Positions are from the craft's centre (nose forward), heights from the floor on which the craft stands without its pack, in mm.
- Job: hang a battery pack under a small quadcopter, and carry a circuit board and an antenna at the tail.
- Frame: four posts, 4.0 across with a 1.2 hole up the middle, end at height 5.8, at 18.03 to front, rear, left and right. A thread-forming screw 1.4 × 5, its head 2.7 across and 1 high, goes up into each.
- Pack: 60 × 17 × 13, 28 g, changed after every flight. Two endless silicone bands, 7 × 1 and 41 round, hold it up, one on each side of its middle. A finger must pass between them to a socket above.
- Circuit board: 14.4 × 19 × 1, centred 31.2 behind, on foam tape 11 × 11 × 1.
- Antenna: body 2.6 across and 9 long, lying crosswise 44.5 behind, at height 3.5. A cable tie 1.8 × 0.8 holds it, and its lead, 0.8 across, comes from the front between the pack and the rear post.
- Plugs above hang down to 8.7, and a rib of the frame on the outer side of each post to 7.0. The frame's struts cross 26.5 ahead and behind; their undersides are at 5.3 where they are 9.2 to the side, and lower farther out.
- Crash: the pack pushes with 27.5 N forward, backward, sideways or up.
- 2,000 a year; packs may change.

Bands can hold a pack up, but they can't stop it sliding at 27.5 N. So the pack lies in a bay of 60.4 × 17.4 mm, 1.6 deep, with a bar in front, a stop behind and ears at the sides.

The front bar is 1.6 × 3 mm over a 15.2 mm opening. With free ends it sees 27.5 × 15.2 / 8 / 2.4 = 22 MPa, about half of PETG's strength. PETG is tough, and printing lets the bay follow a new pack. The piece is printed standing on bar, ears and stop, so the layers run along the rails. All the rest begins 1.6 mm or more higher and needs support.

Two rails join everything. They are 1.6 mm wide, and 2 mm wider inside where the bands pull. Grooves 7.4 mm wide keep the bands in place and leave the middle open for a finger.

Yokes and side arms reach the posts, each of which stands in a flat cup, 4.4 mm across and 0.8 deep. If a side load shifts the cradle by 0.2 mm, the cups catch the posts, so the screws don't carry it alone. The tail is a 1 mm tray that ends in a grooved bar for the antenna.

The model, in CadQuery:

```python
"""Cradle."""

from math import cos, radians, sin, sqrt
import cadquery as cq

BOARD_HOLES = 25.5  # the posts stand on a 25.5 x 25.5 square, turned 45 degrees
POST_AT = BOARD_HOLES / sqrt(2)
POST_BOTTOM = 5.8
FOOT_HOLE = 1.6
COAX_D = 0.8
CRADLE_W, CRADLE_Z, CRADLE_NOSE, LOOP_H, LOOP_DEPTH, LOOP_SLOT, LOOP_R, CRADLE_FLOOR = 18.4, 0.5, 28.6, 5, 3, (15.2, 2.2), 1.4, 1.6
PACK_W, PACK_L, PACK_PLAY = 17, 60, 0.4  # 2S 450 mAh, 13 high, sold apart
BED, BAY_START = CRADLE_Z + CRADLE_FLOOR, LOOP_DEPTH - CRADLE_NOSE
BAY_W, BAY_END, STOP_L = PACK_W + PACK_PLAY, BAY_START + PACK_L + PACK_PLAY, 3
RAIL_TOP, NOSE_TOP, RAIL_GAIN, RAIL_ROUND = 4.6, 5.4, 2, 1.2  # where a strap pulls, a rail is that much wider inside, and rounded outside
EAR_W, EAR_FRONT, EAR_R = 23.4, -16, 1.2
YOKE_L, YOKE_T, HAUNCH, SIDE_ARM_W, CUP_D, CUP_H, LEAD_IN = 6.2, 2, 0.8, 5, 4.4, 0.8, 0.3  # each post stands on the flat floor of a cup, on a yoke or a side arm
STRAP_W, STRAP_T, STRAP_Y, STRAP_PLAY = 7, 1, (-8.6, 11.2), 0.2  # one on each side of the pack's middle; a finger passes between them to the USB socket
TRAY_T, TRAY_START = 1, 25.2  # the T antenna's lead comes up through the gap before the tray
TEE_AT = (0, 44.5, 3.5)
TEE_BODY = (2.6, 9)
TEE_SEAT = 0.3
TEE_TIE_X = 3.4
TEE_COAX_X = -3.6
LEAD_D = 1.8
TIE_W = 1.8
TIE_T = 0.8
TIE_PLAY = 0.4
TEE_LOOP = (3.8, TEE_BODY[0])


def polar(r, angle):
    return (r * cos(radians(angle)), r * sin(radians(angle)))


POSTS = [polar(POST_AT, angle) for angle in (270, 0, 90, 180)]
TEE_TIE_PLACE = cq.Plane((TEE_TIE_X, TEE_AT[1] + (TEE_BODY[0] - TEE_LOOP[0]) / 2, TEE_AT[2]), xDir=(0, 1, 0), normal=(1, 0, 0))


def strap_room(more=0):
    """What a strap goes round: both rails, from the bed to their top."""
    return (
        cq.Workplane("XY", origin=(0, 0, BED - more))
        .box(PACK_W + 2 * more, 2 * notch, RAIL_TOP - BED + 2 * more, centered=(True, True, False))
        .edges("|Y and >Z").fillet(RAIL_ROUND + more)
        .edges("|Y and <Z").fillet(LEAD_IN + more)
    )


inside, outside, under = LOOP_SLOT[0] / 2, CRADLE_W / 2, POST_BOTTOM - YOKE_T
tail, bar = TEE_AT[1] - TEE_BODY[0] / 2 + TEE_SEAT, TEE_AT[1] + TEE_BODY[0] / 2 - TEE_LOOP[0] - TIE_T
root, wide, lip, notch = POST_AT + YOKE_L / 2, inside - RAIL_GAIN, BAY_W / 2, STRAP_W / 2 + STRAP_PLAY
ears = [(EAR_FRONT, STRAP_Y[0] - notch), (STRAP_Y[0] + notch, STRAP_Y[1] - notch)]
groove = strap_room(2 * STRAP_T).cut(strap_room())

# each ear slopes up to its rail, and a chamfer leads the pack in
section = (
    cq.Workplane("XZ", origin=(0, CRADLE_NOSE, 0))
    .polyline([(lip + LEAD_IN, CRADLE_Z), (EAR_W / 2, CRADLE_Z), (EAR_W / 2, BED), (outside, RAIL_TOP), (lip, RAIL_TOP), (lip, CRADLE_Z + LEAD_IN)])
    .close()
    .extrude(2 * CRADLE_NOSE)
    .edges("|Y and <Z and >X").fillet(EAR_R)
)

# the half at +x: a rail, its ears, and the arm from the middle ear to the side post
cradle = (
    cq.Workplane("YZ", origin=(inside, 0, 0))
    .polyline([(BAY_START, BED), (tail, BED), (tail, RAIL_TOP), (-POST_AT, RAIL_TOP), (-POST_AT, NOSE_TOP), (BAY_START, NOSE_TOP)])
    .close()
    .extrude(outside - inside)
)
for points in (
    [(inside, SIDE_ARM_W / 2), (inside, root), (wide, root), (wide, ears[1][1])],
    [(inside, YOKE_L - root), (inside, -SIDE_ARM_W / 2), (wide, ears[1][0]), (wide, YOKE_L - root)],
):
    cradle = cradle.union(cq.Workplane("XY", origin=(0, 0, BED)).polyline(points).close().extrude(RAIL_TOP - BED))
for start, end in ears:
    ear = (
        cq.Workplane("XY", origin=(lip, start, CRADLE_Z))
        .box(EAR_W / 2 - lip, end - start, RAIL_TOP - CRADLE_Z, centered=False)
        .edges("|Z and >X").fillet(EAR_R)
        .intersect(section)
    )
    cradle = cradle.union(ear)
knee = EAR_W / 2 + under - BED
cradle = cradle.union(
    cq.Workplane("XZ")
    .polyline([(inside, BED), (EAR_W / 2, BED), (knee, under), (POST_AT, under), (POST_AT, POST_BOTTOM), (inside + POST_BOTTOM - RAIL_TOP, POST_BOTTOM), (inside, RAIL_TOP)])
    .close()
    .extrude(SIDE_ARM_W / 2, both=True)
)
for end, foot in ((1, inside), (-1, wide)):  # a yoke under the posts at nose and tail
    cradle = cradle.union(
        cq.Workplane("XZ", origin=(0, -end * POST_AT, 0))
        .polyline([(0, under), (foot - HAUNCH, under), (foot, under - HAUNCH), (outside, under - HAUNCH), (outside, NOSE_TOP), (outside + NOSE_TOP - POST_BOTTOM, POST_BOTTOM), (0, POST_BOTTOM)])
        .close()
        .extrude(YOKE_L / 2, both=True)
    )
cradle = cradle.mirror("YZ", union=True)

for y in STRAP_Y:  # each strap lies in a groove round the rails
    cradle = cradle.cut(groove.translate((0, y, 0)))

# the loop at the nose; its lower bar is the pack's front stop
loop = (
    cq.Workplane("XY", origin=(0, -CRADLE_NOSE, CRADLE_Z))
    .box(CRADLE_W, LOOP_DEPTH, LOOP_H, centered=(True, False, False))
    .edges("|Y").fillet(LOOP_R)
)
slot = (
    cq.Workplane("XY", origin=(0, -CRADLE_NOSE, BED))
    .box(LOOP_SLOT[0], LOOP_DEPTH, LOOP_SLOT[1], centered=(True, False, False))
    .edges("|Y").fillet(LOOP_R / 2)
)
cradle = cradle.union(loop.cut(slot))

cup_top = cq.Workplane("XY", origin=(0, 0, POST_BOTTOM + CUP_H))
cradle = cradle.union(cup_top.pushPoints(POSTS).circle(YOKE_L / 2).extrude(-(YOKE_T + CUP_H)))
cradle = (
    cradle.copyWorkplane(cq.Workplane("XY", origin=(0, 0, POST_BOTTOM + CUP_H)))
    .pushPoints(POSTS)
    .cboreHole(FOOT_HOLE, CUP_D, CUP_H)
    .faces(">Z").edges(cq.selectors.RadiusNthSelector(0)).chamfer(LEAD_IN)
)

# the tail: a tray for the circuit board, and a bar in which the antenna lies
cradle = cradle.union(
    cq.Workplane("YZ")
    .polyline([(TRAY_START, BED), (tail, BED), (tail, RAIL_TOP), (bar, RAIL_TOP), (bar, BED + TRAY_T), (TRAY_START, BED + TRAY_T)])
    .close()
    .extrude(inside, both=True)
)
# the pack's rear stop
cradle = cradle.union(
    cq.Workplane("YZ")
    .polyline([(BAY_END, BED), (BAY_END, CRADLE_Z), (BAY_END + STOP_L, CRADLE_Z), (BAY_END + STOP_L + CRADLE_FLOOR, BED)])
    .close()
    .extrude(outside, both=True)
)
cradle = cradle.cut(cq.Workplane("YZ", origin=TEE_AT).circle(TEE_BODY[0] / 2).extrude(CRADLE_W / 2, both=True))

# ways for the antenna's lead and its tie
cradle = cradle.cut(
    cq.Workplane("XY", origin=(TEE_COAX_X, tail, BED + TRAY_T))
    .box(2 * COAX_D, 2 * TEE_LOOP[0], RAIL_TOP, centered=(True, True, False))
)
tie_width = TIE_W + 2 * TIE_PLAY
tie_loop = cq.Workplane(TEE_TIE_PLACE).box(*TEE_LOOP, tie_width).edges("|X").fillet(LEAD_D / 2)
tie_way = cq.Workplane(TEE_TIE_PLACE).box(*[size + 2 * (TIE_T + TIE_PLAY) for size in TEE_LOOP], tie_width).cut(tie_loop)
cradle = cradle.cut(tie_way)

result = cradle
```
